Half of a cargo drone's hull, this piece keeps rain off the frame and gives the air a smooth left flank at 30 m/s. Measured from the centre plane (x), midships (y, aft) and the deck (z), it meets the deck at z 0, a top plate at z 226, a tail cone 158 mm wide at y 470, its right-hand partner at x 0, and blocks and rails at x 86.4, and may reach x 95 and y −620, but only x 88 beside the wing, whose root stands at x 88.2. Through it pass 39 mm arm sockets swept 30° with 3 mm foam round them (y −414, z 100; y 412, z 195), a 22 mm wing tube (0, 196), an M5 screw (28, 194.5), a 12.8 mm connector (52, 193), an 8 mm pin (100, 187), a 16 mm stop button (−215, 190) and a 5 mm air probe (x 10, z 174); cooling air enters near y −258, water runs to the heel at y 352, and 100 are made yearly.

A whole hull in one piece would lock onto its forming tool. A half that ends at the centre plane comes off sideways, so I vacuum-form it from ASA, which stands sun and salt. The wall is 1.5 mm. The frame carries the loads, and the blocks and rails back the shell where it is bonded.

The openings are routed afterwards. A 39 mm socket that leaves at 30° cuts the flank in an ellipse. The ports are about 50 x 43 mm, which leaves roughly 2 mm round the socket, so the 3 mm foam is squeezed and seals. The wing's holes have 1 mm of play or less, except the screw's, which has 2 mm.

Three upright slots, 44 x 6 mm, let the cooling air in. A 5 mm drain sits in the heel, where water collects when the aircraft stands nose-up. The probe's hole is drilled from the front.

The model, in build123d:

```python
"""Left fuselage side."""

import functools
import math
from build123d import *

sin, cos, tan = (lambda angle, f=f: f(math.radians(angle)) for f in (math.sin, math.cos, math.tan))
SIDES = (1, -1)
GLUE, SEAM = 0.1, 0.18  # bond lines: between pieces, and between the halves of a shell
ARM_SWEEP = 30
ROTOR_X = 625
ROTOR_Y = 725
ARM_Z = {-1: 100, 1: 195}  # front, rear
ARM_CROSS = ROTOR_Y - ROTOR_X * tan(ARM_SWEEP)
TAIL_Z = 203
HALF_WIDTH, SHELL, CROWN, TAIL_END = 88, 1.5, 268, 700
SPLIT_Z, TAIL_JOINT = 226, 470  # seams of canopy and tail cone
FORE_ROWS = [(-605, 1, 158, 162, 1.5, 1.5), (-585, 42, 117, 199, 40, 36), (-540, 72, 77, 230, 70, 52), (-480, 86, 38, 252, 84, 52),
             (-415, HALF_WIDTH, 0, 264, 88, 48), (-350, HALF_WIDTH, -38, CROWN, 80, 46), (-290, HALF_WIDTH, -60, CROWN, 52, 46)]
AFT_ROWS = [(230, HALF_WIDTH, -60, CROWN, 52, 46), (310, HALF_WIDTH, -32, CROWN, 82, 46), (360, 87, 20, CROWN, 100, 48), (420, 84, 90, 267, 92, 56),
            (TAIL_JOINT, 79, 123, 265, 76, 62), (570, 59, 148, 254, 54, 50), (TAIL_END, 28, TAIL_Z - 28, TAIL_Z + 28, 27.7, 27.7)]
ARM_PORTS = {-1: (87.1, 25.3, 21.5), 1: (83.7, 24.3, 21.5)}  # front, rear: x of the skin, half length, half height
VENT, VENT_YS, VENT_Z = (44, 6), (-272, -258, -244), 100  # air inlets
DRAIN_D = 5
HEEL_DRAIN = (8, 352, 4)
STOP_AT, STOP_HOLE = (-215, 190), 16.2  # stop button, on the left side
PROBE_AT = (10, 174)
PROBE_D = 5
PROBE_L = 88
AIRSPEED_Y = -516
WING_Z = 196
INCIDENCE = 3
SPAR_Z = 4.6
JOINER_D = 22
LOCK_Y = 28
LEAD_Y = 52
PIN_Y = 100
PIN_D = 8
PIN_Z = SPAR_Z - 4  # off the line of spar, screw and plug, so that a panel fits on its own side only
WING_SOCKET_HOLE = 13
WING = Pos(0, 0, WING_Z) * Rot(-INCIDENCE, 0, 0) * Pos(0, 0, -SPAR_Z)


def blend(rows, at):
    """The row at a station, on curves through the given rows that never overshoot them."""
    steps = [b[0] - a[0] for a, b in zip(rows, rows[1:])]
    rates = [[(v - u) / h for u, v in zip(a, b)] for a, b, h in zip(rows, rows[1:], steps)]
    slopes = [rates[0], *([2 * p * q / (p + q) if p * q > 0 else 0 for p, q in zip(a, b)] for a, b in zip(rates, rates[1:])), rates[-1]]
    k = max(i for i in range(len(steps)) if i == 0 or rows[i][0] <= at)
    h = steps[k]
    t = (at - rows[k][0]) / h
    return [(1 + 2 * t) * (1 - t) ** 2 * a + t * (1 - t) ** 2 * h * p + t * t * (3 - 2 * t) * b + t * t * (t - 1) * h * q
            for a, b, p, q in zip(rows[k], rows[k + 1], slopes[k], slopes[k + 1])]


def inset(rows, wall, ways):
    """Rows a wall further in. ways: for each size, how it changes, and the size whose slope counts."""
    def slope(k, i):
        a, b = rows[max(k - 1, 0)], rows[min(k + 1, len(rows) - 1)]
        return (b[i] - a[i]) / (b[0] - a[0])
    return [(row[0], *(v + way * wall * math.hypot(1, slope(k, i)) for v, (way, i) in zip(row[1:], ways))) for k, row in enumerate(rows)]


def from_tip(rows, count):
    """Sections that crowd toward the tip in the first row, which they close in a round."""
    tip, way = rows[0][0], math.copysign(1, rows[-1][0] - rows[0][0])
    roots = [(math.sqrt(abs(row[0] - tip)), *row[1:]) for row in rows]
    spots = [roots[-1][0] * k / count for k in range(count + 1)]
    return [(tip + way * q * q, *blend(roots, q)[1:]) for q in spots]


def hull_section(y, half, bottom, top, lower, upper):
    def crown(z, rise, way):
        points = [Vector(way * half * cos(a), y, z + rise * sin(a)) for a in range(0, 181, 15)]
        ends = [Vector(0, 0, rise * math.radians(15) * k) for k in SIDES]
        return Edge.make_spline(points, ends, parameters=list(range(13)), scale=False)
    low, high = bottom + lower, top - upper
    return Wire([crown(high, upper, 1), Edge.make_line((-half, y, high), (-half, y, low)), crown(low, -lower, -1), Edge.make_line((half, y, low), (half, y, high))])


HULL_WAYS = [(-1, 1), (1, 2), (-1, 3), (-1, 2), (-1, 3)]


def waist(wall, y):
    return (y, *(v + way * wall for v, (way, _) in zip(AFT_ROWS[0][1:], HULL_WAYS)))


def aft_rows(wall):
    return [waist(wall, AFT_ROWS[0][0] - 60), waist(wall, AFT_ROWS[0][0]), *inset(AFT_ROWS, wall, HULL_WAYS)[1:]]


@functools.cache
def hull(wall=0.0):
    """The fuselage from its nose to a little past the tail joint, or the room inside a wall."""
    nose_end, aft_start = FORE_ROWS[-1][0], AFT_ROWS[0][0]
    nose = from_tip([(FORE_ROWS[0][0] + wall, *FORE_ROWS[0][1:]), *inset(FORE_ROWS, wall, HULL_WAYS)[1:-1], waist(wall, nose_end)], 22)
    middle = [waist(wall, y) for y in range(nose_end, aft_start, 26)[1:]]
    aft = [blend(aft_rows(wall), y) for y in range(aft_start, TAIL_JOINT + 50, 20)]
    return Solid.make_loft([hull_section(*row) for row in nose + middle + aft])


def slab(x0, x1, y0, y1, z0, z1):
    return Solid.make_box(x1 - x0, y1 - y0, z1 - z0, Plane((x0, y0, z0)))


def in_body(y, z):
    """Where a point of the wing's section lies on the side of the fuselage."""
    return tuple((WING * Pos(0, y, z)).position)[1:]


def holes(points, d, mode=Mode.SUBTRACT):
    """Round holes for the sketch that is being drawn."""
    return Sketch([Face(Wire.make_circle(d / 2, Plane((*p, 0)))) for p in points])


def side_openings(left):
    """What is routed out of a fuselage side, as (y, z)."""
    with BuildSketch() as openings:
        for end, (x, *port) in ARM_PORTS.items():
            with Locations((end * (ARM_CROSS + x * tan(ARM_SWEEP)), ARM_Z[end])):
                Ellipse(*port)
        for y, z, d in ((0, SPAR_Z, JOINER_D + 1), (LOCK_Y, SPAR_Z, 7), (LEAD_Y, SPAR_Z, WING_SOCKET_HOLE), (PIN_Y, PIN_Z, PIN_D + 1)):
            add(holes([in_body(y, z)], d))
        with Locations([(y, VENT_Z) for y in VENT_YS]):
            SlotOverall(*VENT, rotation=90)
        if left:
            add(holes([STOP_AT], STOP_HOLE))
    return openings.sketch


@functools.cache
def side_shell():
    bounds = slab(SEAM / 2, 200, -700, TAIL_JOINT - 0.2, GLUE, SPLIT_Z)
    return (hull() & bounds).cut(hull(SHELL)).solid()


left = True

with BuildPart() as side:
    add(side_shell())
    with BuildSketch(Plane.YZ):
        add(side_openings(left))
    extrude(amount=HALF_WIDTH + 5, mode=Mode.SUBTRACT)
    if left:
        with BuildSketch(Plane.XZ.offset(-AIRSPEED_Y)):
            add(holes([PROBE_AT], PROBE_D + 0.5))
        extrude(amount=PROBE_L, mode=Mode.SUBTRACT)
        with BuildSketch(Plane(HEEL_DRAIN, z_dir=(0, -1, 0))):
            Circle(DRAIN_D / 2)
        extrude(amount=3 * DRAIN_D, mode=Mode.SUBTRACT)

result = side.part
```
